The open side of a robot's shoulder cheek, with moving cables lying up to the level of its rim, needs a removable cover that keeps dust out and that users can fix cable clips to. The rim has two round ends of about 81 and 58 mm radius, the smaller centred 77 mm below the larger, joined by tangents, and M4 threads at (±45, 59), (±66, −32) and (±38, −111) mm from the larger end's centre; a 1 mm foam seal lies on it and should be squeezed to 0.7 mm. Clips come in pairs of M4 screws 30 mm apart, one pair near the top and one near the bottom, and 1,200 covers are needed a year.

The cover needs threads, screw wells and a shallow hollow, which a pressed sheet wouldn't give in one piece. I make it as a pressure die casting in A380 with a 3.5 mm top, 3° of draft and a rounded edge, then face its rim and paint it.

It stands 10 mm high, which leaves 6.5 mm inside for the cables. The six screws sit in wells on 5.2 mm of metal, 4.5 mm of it above the rim, so a 4 mm cap head ends 1.5 mm below the surface and nothing catches. A web joins each screw boss to the wall.

The rim is milled back 0.7 mm except for a 7.5 mm ring round each screw. These rings bear on the cheek and set the squeeze of the foam.

Two raised strips take the clips. They thicken the top to 4.5 mm, which alone is too little for the M4 threads: they would go right through and let dust in. A clip screw that went in more than 4.5 mm would come out in the hollow, where it could chafe any cable that rises as it moves; at 11.7 mm, through 4.5 mm of metal, 6.5 mm of hollow and 0.7 mm of foam, it would reach the level at which the cables lie.

So a boss behind each thread closes it. The threads are 6 mm deep, their drilled holes end 8 mm down, and 2 mm of metal is left beneath. Too long a screw jams before its clip is tight, and stays out of the hollow. A web joins each of these bosses to the wall too. They end 1 mm above the milled rim, 1.7 mm from the level of the cables, and their ends are rounded, as a rising cable may touch them.

CAD program (FreeCAD, mm):

```python
"""Shoulder cover. The larger end's centre is at (0, 350); z = 0 is the milled rim, and z points away from the cheek."""

import FreeCAD as App
import Part
from FreeCAD import Vector
from math import asin, atan2, cos, degrees, hypot, radians, sin, tan

Z = Vector(0, 0, 1)
LEFT, RIGHT = 1, -1
SIDES = (LEFT, RIGHT)


def polar(radius, angle, centre=(0, 0), z=0):
    return Vector(centre[0] + radius * cos(radians(angle)), centre[1] + radius * sin(radians(angle)), z)


def mirrored(*points):
    """Each point, and its twin on the other side of the first coordinate's zero."""
    return [(side * a, b) for a, b in points for side in SIDES]


SHOULDER_HEIGHT = 350
RIM_STOCK = 1.3
DRAFT = 1
COVER_DRAFT = 3
COVER_WALL = 3.5
GASKET_SQUEEZED = 0.7
GASKET_STOP = {3: 5.6, 4: 7.5}  # the ring of metal round a cover screw that bears on the housing
PITCH = {3: 0.5, 4: 0.7, 5: 0.8, 6: 1, 8: 1.25, 10: 1}
CLEARANCE = {3: 3.4, 4: 4.5, 5: 5.5, 6: 6.6, 8: 9}
HEAD = {3: 5.5, 4: 7, 5: 8.5, 6: 10, 8: 13}  # ISO 4762
CHEEK_OUT = 105
CHEEK_RIM = 95
CHEEK_HEAD, CHEEK_TAIL = ((0, SHOULDER_HEIGHT), 82), ((0, 273), 59)
SHOULDER_COVER_SCREWS = mirrored((45, 409), (66, 318), (38, 239))
SHOULDER_PADS = [mirrored((15, 420)), mirrored((15, 228))]


def pear(head, tail, inset=0, z=0):
    """Two circles, each (centre, radius), and their common tangents."""
    (a, ra), (b, rb) = head, tail
    ra, rb = ra - inset, rb - inset
    along = degrees(atan2(b[1] - a[1], b[0] - a[0]))
    spread = 90 - degrees(asin((ra - rb) / hypot(b[0] - a[0], b[1] - a[1])))
    return Part.Wire([
        Part.makeCircle(ra, Vector(a[0], a[1], z), Z, along + spread, along - spread + 360),
        Part.makeLine(polar(ra, along - spread, a, z), polar(rb, along - spread, b, z)),
        Part.makeCircle(rb, Vector(b[0], b[1], z), Z, along - spread, along + spread),
        Part.makeLine(polar(rb, along + spread, b, z), polar(ra, along + spread, a, z)),
    ])


def prism(head, tail, start, end, taper, inset=0):
    """A drafted pear from start to end; it narrows upward if taper is positive."""
    shrink = (end - start) * tan(radians(taper))
    return Part.makeLoft([pear(head, tail, inset, start), pear(head, tail, inset + shrink, end)], True, True)


def turned(*corners):
    """A half section (radius, z) revolved about z."""
    points = [Vector(radius, 0, z) for radius, z in corners]
    return Part.Face(Part.makePolygon(points + points[:1])).revolve(Vector(), Z, 360)


def tapped(points, top, thread, depth, point=140):
    """Threaded holes that open upward at top, each with its pilot hole."""
    drill, full = round(thread - PITCH[thread], 1), depth + 2 * PITCH[thread]
    hole = turned(
        (0, -full - drill / 2 / tan(radians(point / 2))),
        (drill / 2, -full),
        (drill / 2, -depth),
        (thread / 2, -depth),
        (thread / 2, 0),
        (0, 0),
    )
    return [hole.translated(Vector(x, y, top)) for x, y in points]


def gasket_bed(screws, thread):
    """A cover's rim: faced, then milled back by the squeezed gasket, all but a stop round each screw."""
    stops = [Part.makeCylinder(GASKET_STOP[thread] / 2, GASKET_SQUEEZED, Vector(x, y, -GASKET_SQUEEZED)) for x, y in screws]
    return Part.makeBox(168, 222, 5, Vector(-84, 212, -5)).cut(stops)


def dish(inset, height, edge, start=-RIM_STOCK):
    """The drafted body of a cover, its top flat, its edge rounded."""
    body = prism(CHEEK_HEAD, CHEEK_TAIL, start, height, COVER_DRAFT, inset)
    return body.makeFillet(edge, [e for e in body.Edges if e.BoundBox.ZMin > (start + height) / 2])


def wells(points, thread, lug, height):
    """The cored screw wells of a cover, each with its hole; lug and height count from the rim."""
    hole, head, slope = CLEARANCE[thread] / 2, HEAD[thread] / 2 + 0.55, tan(radians(DRAFT))
    well = turned((0, -2), (hole, -2), (hole + (lug + 2) * slope, lug), (head, lug), (head + 2 * (height - lug) * slope, height), (0, height))
    return [well.translated(Vector(x, y, 0)) for x, y in points]


def lugs(points, diameter, height, rim, end=-4):
    """Screw bosses that a web joins to the nearest wall of a cast cover; they reach down to end."""
    radius = diameter / 2 + end * tan(radians(2))
    edges = [rim.distToShape(Part.Vertex(x, y, 0))[1][0][0] for x, y in points]
    return [prism((point, radius), ((edge.x, edge.y), radius), end, height, -2) for point, edge in zip(points, edges)]


def pad(points, start, end):
    """The raised strip round a pair of tapped holes for the user's cable clips."""
    return prism((points[0], 6.5), (points[1], 6.5), start, end, 10)


SHOULDER_COVER_HEIGHT, SHOULDER_COVER_LUG = CHEEK_OUT - CHEEK_RIM, 4.5
CLIP_BOSS, CLIP_BOSS_END, CLIP_BOSS_EDGE = 10, 1, 1  # diameter, level of its end above the milled rim, rounding


def shoulder_cover_skin():
    skin = dish(1, SHOULDER_COVER_HEIGHT, 3)
    skin = skin.fuse([pad(points, SHOULDER_COVER_HEIGHT - 2, SHOULDER_COVER_HEIGHT + 1) for points in SHOULDER_PADS]).removeSplitter()
    return skin.cut(wells(SHOULDER_COVER_SCREWS, 4, SHOULDER_COVER_LUG, SHOULDER_COVER_HEIGHT + 1))


def clip_bosses():
    """They close the clip threads, so that no screw reaches the cables; their ends are rounded."""
    bosses = lugs(SHOULDER_PADS[0] + SHOULDER_PADS[1], CLIP_BOSS, SHOULDER_COVER_HEIGHT, pear(CHEEK_HEAD, CHEEK_TAIL), CLIP_BOSS_END)
    return [boss.makeFillet(CLIP_BOSS_EDGE, [e for e in boss.Edges if e.CenterOfMass.z < CLIP_BOSS_END + 0.1]) for boss in bosses]


def shoulder_cover_room():
    room = dish(5, SHOULDER_COVER_HEIGHT - COVER_WALL, 2, -3)
    return room.cut(lugs(SHOULDER_COVER_SCREWS, 13, SHOULDER_COVER_HEIGHT, pear(CHEEK_HEAD, CHEEK_TAIL)) + clip_bosses())


def make_shoulder_cover():
    cover = shoulder_cover_skin().cut(shoulder_cover_room())
    cover = cover.cut(gasket_bed(SHOULDER_COVER_SCREWS, 4))
    # cable clips
    cover = cover.cut(tapped(SHOULDER_PADS[0] + SHOULDER_PADS[1], SHOULDER_COVER_HEIGHT + 1, 4, 6))
    return cover.removeSplitter()


result = make_shoulder_cover()
Part.show(result)
```
